At the front end of a loader's sliding ram, this part carries the lift axis: its drive, and an upright cheek that guides the arm. From the middle of the ram's underside, the ram (120 × 80 mm) has M6 threads at ±54, 10 and 70 up; the reducer, 60 mm across, with a 40 mm pilot and M5 threads on a 52 mm circle, lies inside the ram at +17.5, 42 up, and its pinion's teeth, 24 to 39 mm beyond its flange, must meet a rack 30 to 47 mm ahead of the ram's end. The cheek, 16 mm thick, starts at +53.5 and has M6 threads in its rear edge 32 below, 112 and 184 up. A damper 33 mm across, on the middle line and 47 below, pushes forward with 7.6 kN when the ram runs back too far; 120 are made a year.

One plate takes ram, drive and cheek, so their positions come from one piece. It is 156 mm wide and 250 high, milled from 16 mm 6061.

The pinion sets the depth. The reducer sits in a recess 61 mm wide and 6 deep, which moves its flange forward until the teeth lie wholly on the rack. That leaves 10 mm for the pilot bore and the screws.

A tongue 44 mm wide reaches 14 mm below the plate, so the damper meets a full face. Its 7.6 kN acts 57 mm below the lower ram screws: 433 N·m on a net 134 × 16 mm, about 75 MPa.

The ram's screw heads are sunk flush in front. Dowel holes toward ram and cheek let both go back to the same place after service. Covers, shelf and switch have threads of their own.

The model, in build123d:

```python
"""Head plate. x runs forward from the ram's end, z up from the plate's lower edge, 50 below the ram's underside."""

import math
from dataclasses import dataclass, replace
from build123d import *

X, Y, Z = Vector(1, 0, 0), Vector(0, 1, 0), Vector(0, 0, 1)
CUT = Mode.SUBTRACT
PITCH = {3: 0.5, 4: 0.7, 5: 0.8, 6: 1, 8: 1.25, 10: 1.5, 20: 2.5}
CLEARANCE = {3: 3.4, 4: 4.5, 5: 5.5, 6: 6.6, 8: 9}
COUNTERBORE = {3: 6.5, 4: 8, 5: 10, 6: 11, 8: 14}
LARGE_DOWEL = (4, 12)
CLINCH_D = 5.4
LEAD_IN, LARGEST_DRILL, DRILL_POINT = 0.5, 10, 0.3
SHEET = 1.5
STOUT_SHEET = 2
CABINET_W, CABINET_D = 880, 760
FRAME_Z, FRAME_TOP = 115, 800
TUBE = 50
POST_W = 160
POST_D = 80
POST_TOP = 1825.5
SADDLE_T = 14.5  # ground flat from 15 after welding
SIDE_RAIL_L = CABINET_W - POST_W - TUBE
MID_Y = CABINET_D / 2
SIDE_X = POST_W + SIDE_RAIL_L / 2
LOW_RAIL_Z, HIGH_RAIL_Z = FRAME_Z + TUBE / 2, FRAME_TOP - TUBE / 2
CROSS_RAIL_X = 325  # carries the backplate
SKIN_SEAM = 2
DOOR_Z = 148
DOOR_OUT = 30
BEAM_H = 80
BEAM_X, BEAM_Z = POST_W / 2, POST_TOP + SADDLE_T
BEAM_TOP = BEAM_Z + BEAM_H
X_RANGE, Y_RANGE, Z_RANGE = (-180, 1900), (-5, 545), (-845, 5)
CARRIAGE_Y = 245


@dataclass(frozen=True)
class Buffer:
    """A barrel-shaped elastomer end damper with a stud, and the energy that it takes within its stroke."""

    d: float
    length: float
    stroke: float
    joules: float
    stud: int

    @property
    def stud_l(self):
        return self.stud + 4


Z_BUFFER = Buffer(30, 34, 14, 48, 6)


@dataclass(frozen=True)
class Guide:
    """A profile rail and its ball block, to ISO 12090."""

    rail_w: float
    rail_h: float
    grip: float
    height: float
    width: float
    length: float
    along: float
    across: float
    screw: int


GUIDE_20 = Guide(20, 17.5, 9, 30, 44, 77.5, 36, 32, 5)
GUIDE_15 = Guide(15, 15, 9.7, 28, 34, 61.4, 26, 26, 4)
RAIL_PITCH = 60


@dataclass(frozen=True)
class Gearing:
    """A stock rack, and the pinion that runs in it."""

    module: float
    teeth: int
    rack: float
    hole: float
    screw: int
    face: float
    hub: float
    length: float
    set_screw: int

    @property
    def radius(self):
        return self.module * self.teeth / 2

    @property
    def pitch(self):
        return self.module * math.pi

    @property
    def reach(self):
        """From the rack's back to the pinion's axis."""
        return self.rack - self.module + self.radius


SMALL_GEAR = Gearing(1.5, 32, 17, 7, 4, 15, 30, 28, 4)
Y_RACK_TEETH = 134
RACK_SCREW_PITCH = 120


@dataclass(frozen=True)
class Reducer:
    """A planetary reducer with the usual round output flange, and the servo flange that it takes."""

    size: float
    length: float
    pilot: float
    circle: float
    screw: int
    shaft: float
    reach: float
    key: float
    key_top: float
    motor_pilot: float
    motor_circle: float
    motor_screw: int
    motor_shaft: float
    ratio: int = 10  # the loaded axes weigh 6, 8 and 3 times their rotors, and the brake holds three times the arm

    @property
    def ring_gear(self):
        return 0.72 * self.size

    @property
    def sun(self):
        return self.ring_gear / (self.ratio - 1)


FRAME_60 = Reducer(60, 85, 40, 52, 5, 14, 35, 5, 9, 50, 70, 4, 14)
CARRIAGE_Z = BEAM_TOP + GUIDE_20.height
RAM_W, RAM_H, RAM_L, RAM_Z, RAM_FRONT = 120, 80, 875, 2046, 138
RAM_TAIL, RAM_TOP = RAM_FRONT - RAM_L, RAM_Z + RAM_H
RAM_WALL = 5
RAM_FLOOR = 8
RAM_PORT_Y = 54
RAM_PORT_Z = (10, 70)
RAM_DOWEL = 30
RIB_T = 10
RIB_STEP = 8
Y_RACK_Y = 3.5
Y_RACK_LEAD = 9
HATCH_X = -110
HATCH_SCREW = 68
Y_RAIL_Y, Y_DRIVE_X = 42, -75
MOUNT_T = 10
SHIM_T = 0.5
TONGUE_W = 44
TONGUE_H = 64
HEAD_T, HEAD_HALF, HEAD_Z, HEAD_H = 16, 78, 1996, 250
HEAD_FRONT = RAM_FRONT + HEAD_T
ARM = 50
ARM_X = 210
Z_BLOCK_Z = (2060, 2212)
Z_DRIVE_Z = 2088
Z_RACK_Y = -22
Z_DRIVE_Y = Z_RACK_Y + SMALL_GEAR.reach
CHEEK_Y = ARM / 2 + GUIDE_15.height + SHIM_T
CHEEK_SCREWS = (18, 162, 234)
CHEEK_DOWELS = (35, 185)
CHEEK_NOTCH, Z_BUFFER_Y = (32, 38), 9
CHIN_Z = 8
CHIN_SCREWS = ((5, 40), 19)
COVER_SCREWS = (140, 205)
SHELF_Z = 2230
SHELF_SCREWS = (-15, 30)
SHELF_DROP = 30
BOX_AT = (92, 17)
BOX_SCREW = 20
X_CHAIN = (80, 30, 75, 1010, 455)
Y_CHAIN, Y_CHAIN_X, Y_CHAIN_Y = (70, 26, 66, 310, 132), -388, 23
Z_CHAIN, Z_CHAIN_X, Z_CHAIN_Y, Z_CHAIN_Z = (50, 28, 90, 138, 690), 165, -53, 3010
CHAIN_WALL = 1.5
CHAIN_TAB = 25
CHAIN_SCREW = 8
X_CHAIN_Z = CARRIAGE_Z - X_CHAIN[1] / 2 - X_CHAIN[2]
Y_CHAIN_Z = RAM_TOP + Y_CHAIN[1] / 2 + Y_CHAIN[2]
LARGE_BUSH = 50
POST_INLET_Z = 600
POST_OUTLET_Z = X_CHAIN_Z - X_CHAIN[2]
RAM_INLET_X = -200
X_SWITCH, Y_SWITCH, Z_SWITCH, Z_TARGET_X = (28, 106), (-145, 2086), (-31, 2160), -6
HOME_BACK, LIMIT_PAST = 5, 3  # a second screw's head at the other end reports an overrun
EARTH_AT = (240, 20)
EARTH_STUDS = {"Near skin": (-210, 240), "Far skin": (210, 240), "Front skin": (300, 480), "Door": (-240, 520)}
POST_EARTH_AT = (30, 690)
CARRIAGE_EARTH_AT = (-180, -80)
RAM_EARTH_AT = (-165, -25)


@dataclass
class Holes:
    """Like holes, drilled from the face that looks along `way`."""

    at: list
    way: Vector
    d: float
    depth: float
    blind: bool = False
    pitch: float = 0
    thread: float = 0
    sink_d: float = 0
    sink: float = 0
    cone: float = 0
    fit: bool = False


def both(size):
    return (-size, size)


def grid(*axes):
    xs, ys, zs = (a if hasattr(a, "__iter__") else (a,) for a in axes)
    return [Vector(x, y, z) for x in xs for y in ys for z in zs]


def square(circle, middle=0):
    """The two coordinates that four holes on a circle take."""
    return [middle + v for v in both(circle / math.sqrt(8))]


def frame(at, z_dir, x_dir=None):
    return Plane(origin=at, x_dir=x_dir, z_dir=z_dir).location


def point(place, at=(0, 0, 0)):
    return (place * Pos(Vector(at))).position


def heading(place, way=Z):
    return point(place, way) - point(place)


def clear(at, way, m, depth, sink=0):
    """Clearance holes, with a counterbore `sink` deep."""
    return Holes(at, way, CLEARANCE[m], depth, sink_d=COUNTERBORE[m] if sink else 0, sink=sink)


def flush(at, way, m, depth):
    return clear(at, way, m, depth, m + 0.4)


def tapped(at, way, m, depth, pitch=None):
    return Holes(at, way, m, depth, pitch=pitch or PITCH[m], thread=depth)


def tapped_blind(at, way, m, thread, spare=3):
    return Holes(at, way, m, thread + spare * PITCH[m], blind=True, pitch=PITCH[m], thread=thread)


def clinched(at, way):
    """Holes for clinch nuts M4, which are pressed in from behind."""
    return Holes(at, way, CLINCH_D, STOUT_SHEET)


def drill(table):
    """Cuts a table of holes into the part that is being built."""
    for h in table.values():
        r, root = h.d / 2, (h.d - h.pitch) / 2
        if h.sink:
            mouth = [(h.sink_d / 2, 0), (h.sink_d / 2, -h.sink), (r, -h.sink)]
        else:
            mouth = [(h.cone / 2, 0), (r, r - h.cone / 2)] if h.cone else [(r, 0)]
        end = [(r, -h.thread), (root, -h.thread), (root, -h.depth)] if 0 < h.thread < h.depth else [(r, -h.depth)]
        tip = DRILL_POINT * h.d if h.blind and not h.pitch and h.d <= LARGEST_DRILL else 0
        with Locations(*(frame(p, h.way) for p in h.at)):
            add(Solid.revolve(half_section([(0, 0), *mouth, *end, (0, -h.depth - tip)]), 360, Axis.Z), mode=CUT)


def seat(at, way, d, depth, blind=True):
    """A bore of H7 with a lead-in."""
    return Holes(at, way, d, depth, blind=blind, cone=d + 2 * LEAD_IN, fit=True)


def dowelled(at, way, dowel):
    """Blind holes, reamed to H7, for half of each dowel."""
    return Holes(at, way, dowel[0], dowel[1] / 2 + 1, blind=True, fit=True)


def facing(holes, places, onto):
    """The dowel holes of the piece at `onto` that face those of pieces at `places`."""
    return replace(holes, at=carried(holes, places, onto, holes.depth), way=heading(onto.inverse() * places[0], -holes.way))


def strip(xs, ys):
    with Locations((min(xs), min(ys))):
        Rectangle(abs(xs[1] - xs[0]), abs(ys[1] - ys[0]), align=Align.MIN)


def polygon(points, plane=Plane.XY):
    return Face(Wire.make_polygon([plane.from_local_coords(p) for p in points]))


def half_section(points):
    """Points (radius, z), to revolve about z."""
    return polygon(points, Plane.XZ)


def spaced(length, pitch):
    """Holes at a pitch, centred on a length."""
    count = round(length / pitch)
    return [length / 2 + pitch * (k - (count - 1) / 2) for k in range(count)]


def carried(holes, places, onto, lift=0):
    """Where the holes of pieces at `places` come out on the piece at `onto`."""
    return [point(onto.inverse() * place, p - holes.way * (holes.depth - lift)) for place in places for p in holes.at]


def mating(holes, places, onto, grip):
    """Where screws that go into tapped holes enter a piece `grip` thick, which lies on them."""
    return carried(holes, places, onto, holes.depth + grip)


CAR = Pos(BEAM_X, CARRIAGE_Y, 0)
NEAR_SKIN = Pos(SIDE_X, 0, FRAME_Z + TUBE + SKIN_SEAM)
FAR_SKIN = Pos(SIDE_X, CABINET_D, FRAME_Z + TUBE + SKIN_SEAM) * Rot(Z=180)
FRONT_SKIN = Pos(CABINET_W, MID_Y, FRAME_Z + TUBE + SKIN_SEAM) * Rot(Z=90)
DOOR = Pos(-DOOR_OUT, MID_Y, DOOR_Z) * Rot(Z=-90)
BACKPLATE = frame((CROSS_RAIL_X - TUBE / 2 - STOUT_SHEET, MID_Y, (LOW_RAIL_Z + HIGH_RAIL_Z) / 2), -X, -Y)
CARRIAGE = CAR * Pos(Z=CARRIAGE_Z)
RAM = CAR * Pos(RAM_TAIL, 0, RAM_Z)
HATCH = CAR * frame((HATCH_X, -RAM_W / 2, RAM_Z + RAM_H / 2), -Y, X)
HEAD = CAR * Pos(RAM_FRONT, 0, HEAD_Z)
CHEEK = CAR * Pos(HEAD_FRONT, CHEEK_Y, HEAD_Z)
CHIN = CAR * Pos(HEAD_FRONT, 0, HEAD_Z + CHIN_Z)
SHELF = CAR * Pos(RAM_FRONT, 0, SHELF_Z)
BOX = CAR * Pos(*BOX_AT, SHELF_Z)
Y_RAILS = [CAR * frame((RAM_TAIL, y, RAM_Z), -Z, X) for y in both(Y_RAIL_Y)]
Z_BLOCKS = [CAR * frame((ARM_X, ARM / 2, z), Y, Z) for z in Z_BLOCK_Z]
Y_RACK = CAR * frame((Y_DRIVE_X - (Y_RACK_TEETH - Y_RACK_LEAD) * SMALL_GEAR.pitch, Y_RACK_Y, RAM_Z - RIB_STEP), Y, X)
Y_LOOP = CAR * frame((Y_CHAIN_X, Y_CHAIN_Y, Y_CHAIN_Z), -Y, X)
Z_LOOP = CAR * frame((Z_CHAIN_X, Z_CHAIN_Y, Z_CHAIN_Z), -Y, -Z)
TARGETS = [
    CAR * Pos(X_SWITCH[0], X_SWITCH[1] + X_RANGE[0] + HOME_BACK, BEAM_TOP),
    CAR * frame((Y_SWITCH[0], RAM_W / 2, Y_SWITCH[1]), Y),
    CAR * frame((ARM_X + Z_TARGET_X, -ARM / 2, Z_SWITCH[1]), -Y),
]
LIMITS = [
    CAR * Pos(X_SWITCH[0], X_SWITCH[1] + X_RANGE[1] + LIMIT_PAST, BEAM_TOP),
    Pos(X=-Y_RANGE[1] - LIMIT_PAST) * TARGETS[1],
    Pos(Z=LIMIT_PAST - Z_RANGE[0]) * TARGETS[2],
]
LARGE_BUSHES = [
    frame((BEAM_X, CABINET_D - POST_D, POST_INLET_Z), -Y),
    frame((0, CABINET_D - POST_D / 2, POST_OUTLET_Z), -X),
    CAR * Pos(RAM_INLET_X, 0, RAM_TOP),
]
STUDS = [sheet * frame((x, 0, z), Y, Z) for sheet, (x, z) in zip((NEAR_SKIN, FAR_SKIN, FRONT_SKIN, DOOR), EARTH_STUDS.values())]
LUGS = {  # each lies on a spot that is masked in coating
    **{name: stud * Pos(Z=SHEET) for name, stud in zip(EARTH_STUDS, STUDS)},
    "Backplate": BACKPLATE * Pos(*EARTH_AT),
    "Far post": frame((POST_EARTH_AT[0], CABINET_D - POST_D, POST_EARTH_AT[1]), -Y, -Z),
    "Carriage plate": CARRIAGE * frame((*CARRIAGE_EARTH_AT, 0), -Z, Y),
    "Ram": CAR * frame((*RAM_EARTH_AT, RAM_TOP), Z, -X),
}


def under(place, onto):
    """The spot on the piece at `onto` where the piece at `place` stands, and the way it stands up."""
    return [point(onto.inverse() * place)], heading(onto.inverse() * place)


def rail_holes(g, length):
    return Holes(grid(spaced(length, RAIL_PITCH), 0, g.rail_h), Z, CLEARANCE[g.screw], g.rail_h, sink_d=COUNTERBORE[g.screw] - 0.5, sink=g.rail_h - g.grip)


def block_holes(g):
    return tapped(grid(both(g.along / 2), both(g.across / 2), g.height), Z, g.screw, g.screw + 2)


def rack_holes(g, teeth):
    return flush(grid(spaced(teeth * g.pitch, RACK_SCREW_PITCH), g.hole, g.rack), Z, g.screw, g.rack)


def chain_holes(chain, wall):
    """The screws of both end tabs; the first tab is the run's "outer", "inner" or "side" wall."""
    w, h, r, *runs = chain
    first, second = (run - CHAIN_TAB / 2 for run in runs)
    across, inside = both(w / 4), h / 2 - CHAIN_WALL
    at, way = {
        "outer": (grid(first, r + inside, across), -Y),
        "inner": (grid(first, r - inside, across), Y),
        "side": (grid(first, [r + v for v in both(h / 2 - CHAIN_SCREW)], CHAIN_WALL - w / 2), Z),
    }[wall]
    return {"first": clear(at, way, 4, CHAIN_WALL), "second": clear(grid(second, -r - inside, across), Y, 4, CHAIN_WALL)}


Y_CHAIN_HOLES = chain_holes(Y_CHAIN, "inner")
Z_CHAIN_HOLES = chain_holes(Z_CHAIN, "side")


def buffer_hole(b, at, way):
    return tapped_blind(grid(*at), way, b.stud, b.stud_l + 2)


BOX_HOLES = {"screws": tapped(grid(0, both(BOX_SCREW), 0), -Z, 4, 10)}
HATCH_HOLES = {"ram": clear(grid(both(HATCH_SCREW), 0, SHEET), Z, 4, SHEET)}
RAM_HOLES = {
    "rails": tapped(carried(rail_holes(GUIDE_15, RAM_L), Y_RAILS, RAM), -Z, GUIDE_15.screw, RAM_FLOOR),
    "rack": tapped(carried(rack_holes(SMALL_GEAR, Y_RACK_TEETH), [Y_RACK], RAM), Y, SMALL_GEAR.screw, RIB_T),
    "tail": tapped_blind(grid(0, both(RAM_PORT_Y), RAM_PORT_Z), -X, 6, 17),
    "head": tapped_blind(grid(RAM_L, both(RAM_PORT_Y), RAM_PORT_Z), X, 6, 17),
    "dowels": dowelled(grid(RAM_L, both(RAM_DOWEL), RAM_FLOOR / 2), X, LARGE_DOWEL),
    "chain": tapped(carried(Y_CHAIN_HOLES["second"], [Y_LOOP], RAM), Z, 4, RAM_WALL),
    "cables": Holes(*under(LARGE_BUSHES[2], RAM), LARGE_BUSH, RAM_WALL),
    "hatch": tapped(carried(HATCH_HOLES["ram"], [HATCH], RAM), -Y, 4, RAM_WALL),
    "home target": tapped(*under(TARGETS[1], RAM), 5, RAM_WALL),
    "limit target": tapped(*under(LIMITS[1], RAM), 5, RAM_WALL),
    "earth": tapped(*under(LUGS["Ram"], RAM), 4, RAM_WALL),
}
CHEEK_HOLES = {
    "blocks": flush(mating(block_holes(GUIDE_15), Z_BLOCKS, CHEEK, SHIM_T + HEAD_T), Y, GUIDE_15.screw, HEAD_T),
    "head plate": tapped_blind(grid(0, HEAD_T / 2, CHEEK_SCREWS), -X, 6, 16),
    "dowels": dowelled(grid(0, HEAD_T / 2, CHEEK_DOWELS), -X, LARGE_DOWEL),
    "lower buffer": buffer_hole(Z_BUFFER, (ARM_X - HEAD_FRONT, Z_BUFFER_Y, CHEEK_NOTCH[1]), -Z),
    "upper buffer": buffer_hole(Z_BUFFER, (ARM_X - HEAD_FRONT, Z_BUFFER_Y, HEAD_H), Z),
}
SHELF_HOLES = {
    "head plate": clear(grid(-STOUT_SHEET, SHELF_SCREWS, -SHELF_DROP), -X, 5, STOUT_SHEET),
    "box": clear(mating(BOX_HOLES["screws"], [BOX], SHELF, STOUT_SHEET), -Z, 4, STOUT_SHEET),
    "chain": clinched(carried(Z_CHAIN_HOLES["second"], [Z_LOOP], SHELF), X),
}
CHIN_HOLES = {"head plate": clear(grid(STOUT_SHEET, *CHIN_SCREWS), X, 4, STOUT_SHEET)}
COVER_HOLES = {s: clear(grid(HEAD_T / 2, s * (HEAD_HALF + SHEET), COVER_SCREWS), Y * s, 4, SHEET) for s in (-1, 1)}
Z_DRIVE_HEIGHT = Z_DRIVE_Z - HEAD_Z
HEAD_HOLES = {
    "recess": Holes(grid(0, Z_DRIVE_Y, Z_DRIVE_HEIGHT), -X, FRAME_60.size + 1, HEAD_T - MOUNT_T, blind=True),
    "pilot": seat(grid(HEAD_T - MOUNT_T, Z_DRIVE_Y, Z_DRIVE_HEIGHT), -X, FRAME_60.pilot, MOUNT_T, blind=False),
    "reducer": clear(grid(HEAD_T, square(FRAME_60.circle, Z_DRIVE_Y), square(FRAME_60.circle, Z_DRIVE_HEIGHT)), X, FRAME_60.screw, MOUNT_T),
    "ram": flush(mating(RAM_HOLES["head"], [RAM], HEAD, HEAD_T), X, 6, HEAD_T),
    "cheek": clear(mating(CHEEK_HOLES["head plate"], [CHEEK], HEAD, HEAD_T), -X, 6, HEAD_T),
    "ram dowels": facing(RAM_HOLES["dowels"], [RAM], HEAD),
    "cheek dowels": facing(CHEEK_HOLES["dowels"], [CHEEK], HEAD),
    "shelf": tapped_blind(carried(SHELF_HOLES["head plate"], [SHELF], HEAD), -X, 5, 10),
    "home switch": tapped(grid(0, Z_SWITCH[0], Z_SWITCH[1] - HEAD_Z), -X, 8, HEAD_T, pitch=1),
    "chin guard": tapped_blind(carried(CHIN_HOLES["head plate"], [CHIN], HEAD), X, 4, 8),
    "near cover": tapped_blind(carried(COVER_HOLES[-1], [HEAD], HEAD), -Y, 4, 10),
    "far cover": tapped_blind(carried(COVER_HOLES[1], [HEAD], HEAD), Y, 4, 10),
}

with BuildPart() as plate:
    with BuildSketch(Plane.YZ) as outline:
        strip(both(HEAD_HALF), (0, HEAD_H))
        strip(both(TONGUE_W / 2), (RAM_Z - TONGUE_H - HEAD_Z, 0))
        fillet(outline.vertices(), 5.5)
    extrude(amount=HEAD_T)
    drill(HEAD_HOLES)

result = plate.part
```
